A housing holds a toy's motor and two loose gears in a wooden deck. Datum: centre of the motor's front face; y up, z towards the gears.

- Motor: 24.4 mm can, front boss 6 × 1 mm.
- Deck: top at y = 2.4; opening 30 mm wide, front edge at z = 7.1; vertical M2 screws at x = ±18.75, z = 1.1.
- Gears: bore 2.0, length 2.9, wheel 12.6 mm across. Axes at y = 8 and 16, backs at z = 1.3 and 3.0, end play 0.1 mm each way.
- The upper wheel must mesh with a gear above; other parts turn above y = 21.
- A foot passes at z = −1, above y = 15.
- Cover: z = 6.0 to 7.1, radius 13.35 mm, sides leaning 24.5° up to y = 19.8. It has 1.36 mm holes on both gear axes and a boss reaching z = 4.3 on the lower.
- Stalled output 7.5 mN m at the gear above; up to 50 °C; no oil; 5,000 a year.

Motor seat and gear axes belong in one piece, so that one mould fixes the 8 mm centres. ABS is stiff, shrinks little and is easily injection-moulded with thin walls.

The motor enters a cup 4 mm deep. Six crush ribs, 24.2 mm across their crests, grip the can, and the wider bore leads it in.

The gears run on moulded 1.9 mm pins. A 0.2 mm pad sets the lower gear's level and a 1.9 mm shoulder the upper's. That shoulder is 2.8 mm across and clears the lower wheel's teeth by 0.3 mm. Each pin steps down to a 1.4 mm tip, so the cover stops on the steps and can't clamp the gears. A ledge supports the cover round its lower half.

The chamber is open at the top, at y = 19.8, where the upper wheel stands out. Ears spanning 44 mm rest on the deck. The chamber's back edge is bevelled 0.6 mm where the foot passes.

The model, in CadQuery:

```python
"""Gearbox casing."""

import math
import cadquery as cq

RUN_PLAY = 0.3  # room round the motor's boss, on the diameter
CAN_GRIP = 0.2
RIB_R = 0.3
RIB_ROOM = 0.1
DRAFT, LEAD_IN, INSIDE_R = 1, 0.3, 0.4
MODULE = 0.5
PINION_TEETH = 8
WHEEL_TEETH = 24
GEAR_STEP = MODULE * (PINION_TEETH + WHEEL_TEETH) / 2
WHEEL_FACE = 1.2
WHEEL_GAP = 0.5
GEAR_FLOAT, THRUST_PAD = 0.1, 0.2  # play at each end of a twin gear, and the pad that keeps the lower one off the floor
GEAR_LEVEL = WHEEL_FACE + WHEEL_GAP  # the upper twin gear runs so much nearer the cover
TWIN_FACE = WHEEL_FACE + GEAR_LEVEL
GEAR_PIN_D = 1.9
THRUST_D = 2.8
GEAR_PIN_TIP = 1.4
MOTOR_D = 24.4
MOTOR_BOSS_D = 6
CASING_R, CASING_TOP, CASING_LEAN, CASING_WALL = 14.6, 19.8, 24.5, 1.3
FLOOR, COVER_T, LEDGE = 1, 1.1, 1.2
CUP_R, CUP_DEPTH = 14.4, 4
CUP_RIBS, CUP_RIB_L = 6, 3  # they grip the motor, and the rest of the cup leads it in
FOOT_RAMP = 0.6  # on the chamber's back edge, which the left foot passes
TWIN_LEVEL = FLOOR + THRUST_PAD + GEAR_FLOAT  # of the lower twin gear's back
COVER_SEAT = TWIN_LEVEL + GEAR_LEVEL + TWIN_FACE + GEAR_FLOAT
CASING_RIM = COVER_SEAT + COVER_T
EAR_SPAN, EAR_T, EAR_RISE, EAR_BLEND = 44, 1.9, 2.4, 2
SCREW_SPAN, SCREW_HOLE, SCREW_LEVEL = 37.5, 2.4, 1.1  # M2 clearance holes


def polar(r, degrees):
    return r * math.cos(math.radians(degrees)), r * math.sin(math.radians(degrees))


def half_width(radius, y):
    """Half the distance between the two leaning tangents at height y."""
    lean = math.radians(CASING_LEAN)
    return (radius - y * math.sin(lean)) / math.cos(lean)


def pear(level, radius, top):
    """A circle about the motor's axis, with two tangents that lean in to a flat top."""
    half = half_width(radius, top)
    right, left = polar(radius, CASING_LEAN), polar(radius, 180 - CASING_LEAN)
    return (
        cq.Workplane("XY", origin=(0, 0, level))
        .moveTo(*right)
        .lineTo(half, top)
        .lineTo(-half, top)
        .lineTo(*left)
        .threePointArc((0, -radius), right)
        .close()
    )


def casing_outline(level, inset):
    return pear(level, CASING_R - inset, CASING_TOP - inset)


def cup_outline(level, inset):
    """The motor cup with its two ears, whose seats stay where they are at any inset."""
    radius, end, top = CUP_R - inset, EAR_SPAN / 2 - inset, EAR_RISE + EAR_T - inset
    # Centre of the blend between ear and cup
    reach = CUP_R + EAR_BLEND
    blend_y = EAR_RISE + EAR_T + EAR_BLEND
    blend_x = math.sqrt(reach**2 - blend_y**2)
    touch_x, touch_y = radius * blend_x / reach, radius * blend_y / reach
    root = math.sqrt(radius**2 - EAR_RISE**2)
    return (
        cq.Workplane("XY", origin=(0, 0, level))
        .moveTo(end, EAR_RISE)
        .lineTo(end, top)
        .lineTo(blend_x, top)
        .tangentArcPoint((touch_x, touch_y), relative=False)
        .threePointArc((0, radius), (-touch_x, touch_y))
        .tangentArcPoint((-blend_x, top), relative=False)
        .lineTo(-end, top)
        .lineTo(-end, EAR_RISE)
        .lineTo(-root, EAR_RISE)
        .threePointArc((0, -radius), (root, EAR_RISE))
        .close()
    )


def chamber_outline(level, inset):
    """The gear chamber, with a ledge round its lower half."""
    radius, top = CASING_R - CASING_WALL - inset, CASING_TOP + CASING_WALL - inset
    shoulder = polar(CASING_R - CASING_WALL, CASING_LEAN)[1] + inset
    outer, half = half_width(radius, shoulder), half_width(radius, top)
    inner_r = radius - LEDGE
    inner = math.sqrt(inner_r**2 - shoulder**2)
    return (
        cq.Workplane("XY", origin=(0, 0, level))
        .moveTo(inner, shoulder)
        .lineTo(outer, shoulder)
        .lineTo(half, top)
        .lineTo(-half, top)
        .lineTo(-outer, shoulder)
        .lineTo(-inner, shoulder)
        .threePointArc((0, -inner_r), (inner, shoulder))
        .close()
    )


def drafted(outline, upper, lower, angle):
    """A solid that narrows from its upper level to its lower one."""
    inset = (upper - lower) * math.tan(math.radians(angle))
    wires = [outline(upper, 0).val(), outline(lower, inset).val()]
    return cq.Workplane(obj=cq.Solid.makeLoft(wires, True))


def casing_outside():
    """The casing before it is hollowed: gear chamber, motor cup and two ears, drafted from the rim."""
    chamber = drafted(casing_outline, CASING_RIM, 0, DRAFT).faces("<Z").edges().chamfer(FOOT_RAMP)
    # The ears' seats stay square: side cores form them
    return drafted(cup_outline, CASING_RIM, -CUP_DEPTH, DRAFT).union(chamber)


ribs = (
    cq.Workplane("XY")
    .polarArray((MOTOR_D - CAN_GRIP) / 2 + RIB_R, 90, 360, CUP_RIBS)
    .circle(RIB_R)
    .extrude(-CUP_RIB_L)
    .faces("<Z")
    .edges()
    .chamfer(0.8 * RIB_R)
)

# Seat of the cover, and the gear chamber under it with a ledge round its lower half
casing = (
    casing_outside()
    .cut(pear(COVER_SEAT, CASING_R - CASING_WALL, CASING_TOP + CASING_WALL).extrude(COVER_T))
    .cut(drafted(chamber_outline, COVER_SEAT, FLOOR, DRAFT / 2))
)
# All round the floor but for its open end
casing = casing.edges(
    cq.selectors.BoxSelector(
        (-CASING_R, -CASING_R, FLOOR - 0.01), (CASING_R, CASING_TOP - 0.8, FLOOR + 0.01)
    )
).fillet(INSIDE_R)

# Cup for the 24.4 can of a 300 motor, and the hole for its boss
bore = (MOTOR_D + RIB_ROOM) / 2
cup = cq.Solid.makeCone(
    bore + CUP_DEPTH * math.tan(math.radians(DRAFT)), bore, CUP_DEPTH, cq.Vector(0, 0, -CUP_DEPTH)
)
casing = casing.cut(cq.Workplane(obj=cup))
casing = casing.edges(cq.selectors.NearestToPointSelector((0, 0, 0))).fillet(INSIDE_R)
casing = casing.edges(cq.selectors.NearestToPointSelector((0, 0, -CUP_DEPTH))).chamfer(LEAD_IN)
casing = casing.union(ribs).cut(
    cq.Workplane("XY").circle((MOTOR_BOSS_D + RUN_PLAY) / 2).extrude(FLOOR)
)

# Gear pins: a pad or shoulder behind each gear and a step for the cover before it set its end float
for up, level in ((GEAR_STEP, TWIN_LEVEL), (2 * GEAR_STEP, TWIN_LEVEL + GEAR_LEVEL)):
    origin = (0, up, FLOOR)
    pad = cq.Workplane("XY", origin=origin).circle(THRUST_D / 2).extrude(level - GEAR_FLOAT - FLOOR)
    pin = cq.Workplane("XY", origin=origin).circle(GEAR_PIN_D / 2).extrude(level + TWIN_FACE + GEAR_FLOAT - FLOOR)
    tip = (
        cq.Workplane("XY", origin=origin)
        .circle(GEAR_PIN_TIP / 2)
        .extrude(CASING_RIM - FLOOR)
        .faces(">Z")
        .edges()
        .chamfer(LEAD_IN / 2)
    )
    casing = casing.union(pad.union(pin).union(tip))
casing = casing.edges(
    cq.selectors.BoxSelector((-1, GEAR_STEP - 1, FLOOR - 0.01), (1, 2 * GEAR_STEP + 1, FLOOR + 0.01))
).fillet(THRUST_PAD / 2)

screws = (
    cq.Workplane("XZ", origin=(0, EAR_RISE, SCREW_LEVEL))
    .rarray(SCREW_SPAN, 1, 2, 1)
    .circle(SCREW_HOLE / 2)
    .extrude(-2 * EAR_T)
)
result = casing.cut(screws)
```
